- Head of a press's anvil: it passes the force from a load cell to four legs. Datum: the middle, at the height of the legs' ends.
- Legs: 12 mm square, centred at (±29, ±29), with M5 threads in their ends. This part must keep them in place and stop them from turning.
- Load cell: 32 mm across, 8 high, its rim standing 4 above the legs' ends. M3 threads in the rim on a 22 mm circle, at 30, 150 and 270 degrees. It must sit central.
- A lid covers the cell and lies 8 above the legs' ends, held by two M3 screws at (±21, 0).
- 480 N straight down through the cell.
- One per machine, 10 a year, indoors.

Two things have to be located: the cell from above and the legs from below. I mill both seats into one 6061-T6 plate, 70 mm square.

On top, a 32 mm bore, 4 mm deep, centres the cell. Its three M3 screws come from below with sunk heads. Underneath, the plate has an extra 1.5 mm of thickness with a notch at each corner, 0.03 wider than a leg. The leg lies against two walls, so a single M5 screw can't let it turn. A 7 mm relief at the inner corner makes room for the leg's sharp edge, which a milled radius would hold off.

Under the cell 5.5 mm of metal remains. Taking the whole plate as that thin, less the width of two sunk screw heads, two legs with 240 N between them and a lever of about 21 mm give some 17 MPa. The leg screws go in from above, with sunk heads.

The part in CadQuery (millimetres):

```python
"""Anvil top."""

import cadquery as cq

CLEAR = {2.5: 2.9, 3: 3.4, 4: 4.5, 5: 5.5}
SINK_D = {3: 6.2, 4: 7.8, 5: 9.5}
SINK = {3: 3.5, 4: 4.5, 5: 5.5}
LEAD_IN = 0.5
LEG_W = 12
LAND = 1.5
LEG_PLAY = 0.03
CORNER_RELIEF = (7, 2.2)
ANVIL_W = 70
ANVIL_TOP = 8
SEAT_SCREW = 21
CELL_D = 32
CELL_PCD = 22
CELL_SUNK = 4

# A plate with a land toward its legs. They lie in the land's corner notches, which locate and clock them
leg_pitch = ANVIL_W - LEG_W
relief, inset = CORNER_RELIEF
relief_pitch = leg_pitch - LEG_W + 2 * inset
notch = LEG_W + 2 * LEG_PLAY

low = cq.Workplane("XY", origin=(0, 0, -LAND))
notches = low.rarray(leg_pitch, leg_pitch, 2, 2).rect(notch, notch).extrude(LAND)
reliefs = low.rarray(relief_pitch, relief_pitch, 2, 2).circle(relief / 2).extrude(LAND)

piece = (
    low.rect(ANVIL_W, ANVIL_W)
    .extrude(LAND + ANVIL_TOP)
    .edges("|Z")
    .fillet(1)
    .cut(notches)
    .cut(reliefs)
)

# centres the load cell: an H7 seat with its lead-in
piece = (
    piece.faces(">Z")
    .workplane(origin=(0, 0, 0))
    .circle(CELL_D / 2)
    .cutBlind(-CELL_SUNK)
    .faces(">Z")
    .edges(cq.selectors.RadiusNthSelector(-1))
    .chamfer(LEAD_IN)
)

# leg screws and seat screws, from the top
piece = (
    piece.faces(">Z")
    .workplane(origin=(0, 0, 0))
    .rarray(leg_pitch, leg_pitch, 2, 2)
    .cboreHole(CLEAR[5], SINK_D[5], SINK[5])
    .faces(">Z")
    .workplane(origin=(0, 0, 0))
    .pushPoints([(-SEAT_SCREW, 0), (SEAT_SCREW, 0)])
    .hole(3)
)

# load cell screws, from below
piece = (
    piece.faces("<Z")
    .workplane(origin=(0, 0, 0))
    .polarArray(CELL_PCD / 2, 90, 360, 3)
    .cboreHole(CLEAR[3], SINK_D[3], SINK[3])
)

result = piece
```
